- Joins two air grippers, back to back, to a robot's tool flange, and leads their hoses out of the flange's bore.
- Datum: the flange's face and axis. Angles count from the direction in which the grippers' jaws move.
- Flange: 80 mm across, with a 50 mm bore, eight M4 threads on a 70 mm circle from 22.5 degrees, and a 4 mm pin on a 72 mm circle at 11.25 degrees, standing out 6 mm.
- Grippers: 72 mm across, 84 mm ahead of the face, pointing 90 degrees to each side. Each is held by two M5 screws, 44 mm apart along the flange's axis, that enter 10 mm.
- Four 4 mm hoses arrive through a grommet for a 40 mm bore and leave sideways, two to each side.
- Load: up to 200 N at the grippers, whose fingers hold the work 126 mm from the flange's axis.
- Coolant. The hand should be light and go back on in the same place.
- 1,200 a year.

The stem is a turned post of 6061-T6, 116 mm long. A spigot of 49.96 mm, 3 mm long, centres it in the flange, and a hole reamed to 4.03 mm finds the pin, so the hand returns to its place.

The foot is 80 mm across and 8 mm thick. Above it the body is 60 mm, which leaves 1.5 mm beside the heads of the M4 screws. Two flats, 44 mm apart, seat the grippers. They start at 46 mm, just below the grippers' edge, and between their blind M5 threads the core stays solid.

Hoses enter a 40 mm bore that ends at 42 mm, before the flats. A 22 mm cross hole at 27 mm lets them out on both sides.

Strength is no issue: 200 N along the axis, on work held 126 mm beside it, is 25 N m, a stress of a few MPa at the cross hole. The flats and holes are milled, the edges tumbled, and the part anodised against coolant.

The model, in FreeCAD:

```python
"""Hand stem."""

import math
import FreeCAD as App
import Part
from FreeCAD import Vector

MIDDLE = (0, 0)
LEAD = 0.5  # lead-in chamfer
SLIP = 0.04
DOWEL_SLIP = 0.03
PITCH = {3: 0.5, 4: 0.7, 5: 0.8, 6: 1, 8: 1.25, 10: 1.5, 12: 1.75, 14: 2, 16: 2}
CLEAR = {3: 3.4, 4: 4.5, 5: 5.5, 6: 6.6, 8: 9, 10: 11, 12: 13.5, 14: 15.5, 16: 18}
DRILL_POINT = 140


def polar(d, angles, centre=MIDDLE):
    return [(centre[0] + d / 2 * math.cos(math.radians(a)), centre[1] + d / 2 * math.sin(math.radians(a))) for a in angles]


def circle(d, count, first=0, centre=MIDDLE):
    return polar(d, [first + 360 * k / count for k in range(count)], centre)


def contour(start, steps, lead, inside=False):
    """(radius, z) along stepped diameters, with a lead-in at each edge that stands out."""
    points, side = [], -1 if inside else 1
    for k, (d, end) in enumerate(steps):
        for z, way, other in ((start, 1, k - 1), (end, -1, k + 1)):
            rise = side * (d - steps[other][0]) / 2 if 0 <= other < len(steps) else math.inf
            edge = min(lead, rise / 2) if d and rise > 0.2 else 0
            points += [(d / 2 - side * edge, z), (d / 2, z + way * edge)][::way] if edge else [(d / 2, z)]
        start = end
    return points


def turned(corners):
    """Revolves corners (radius, z) about the z axis."""
    points = [Vector(r, 0, z) for r, z in corners]
    face = Part.Face(Part.makePolygon(points + points[:1]))
    return face.revolve(Vector(0, 0, 0), Vector(0, 0, 1), 360)


def blind_tap(d, depth):
    """A tapped hole's tool, down from the origin to the drill's point."""
    r, drill = d / 2, (d - PITCH[d]) / 2
    deep = depth + 2 * PITCH[d]
    tip = deep + drill / math.tan(math.radians(DRILL_POINT / 2))
    return turned([(0, 0), (r, 0), (r, -depth), (drill, -depth), (drill, -deep), (0, -tip)])


TOOL_BORE = 50
J6_SEAL = (80, 95, 8)
TOOL_TAPS, TOOL_PIN = circle(70, 8, 22.5), polar(72, [11.25])

OUTSIDE = [(TOOL_BORE - SLIP, 0), (J6_SEAL[0], 8), (60, 116)]  # its spigot centres it in the tool flange
INSIDE = [(40, 42), (0, 116)]
STEM_FLAT = 22
GRIPPER_Z = 84
GRIPPER_SPOTS = (-22, 22)

hand_stem = turned(contour(-3, OUTSIDE, LEAD) + contour(-3, INSIDE, LEAD, True)[::-1])

# Flats for the gripper
for y in (STEM_FLAT, -STEM_FLAT - 10):
    hand_stem = hand_stem.cut(Part.makeBox(70, 10, 84, Vector(-35, y, 46)))

# Screw and dowel holes in the flange, and the cross hole
drills = [Part.makeCylinder(CLEAR[4] / 2, 8, Vector(x, y, 0)) for x, y in TOOL_TAPS]
drills += [Part.makeCylinder((4 + DOWEL_SLIP) / 2, 8, Vector(x, y, 0)) for x, y in TOOL_PIN]
drills.append(Part.makeCylinder(22 / 2, 80, Vector(-40, 0, 27), Vector(1, 0, 0)))

# Gripper taps in both flats
tap = blind_tap(5, 12)
for side in (1, -1):
    turn = App.Rotation(Vector(0, 0, 1), Vector(0, side, 0))
    for v in GRIPPER_SPOTS:
        place = App.Placement(Vector(0, side * STEM_FLAT, GRIPPER_Z + v), turn)
        drills.append(tap.transformed(place.toMatrix()))

result = hand_stem.cut(drills)
Part.show(result)
```
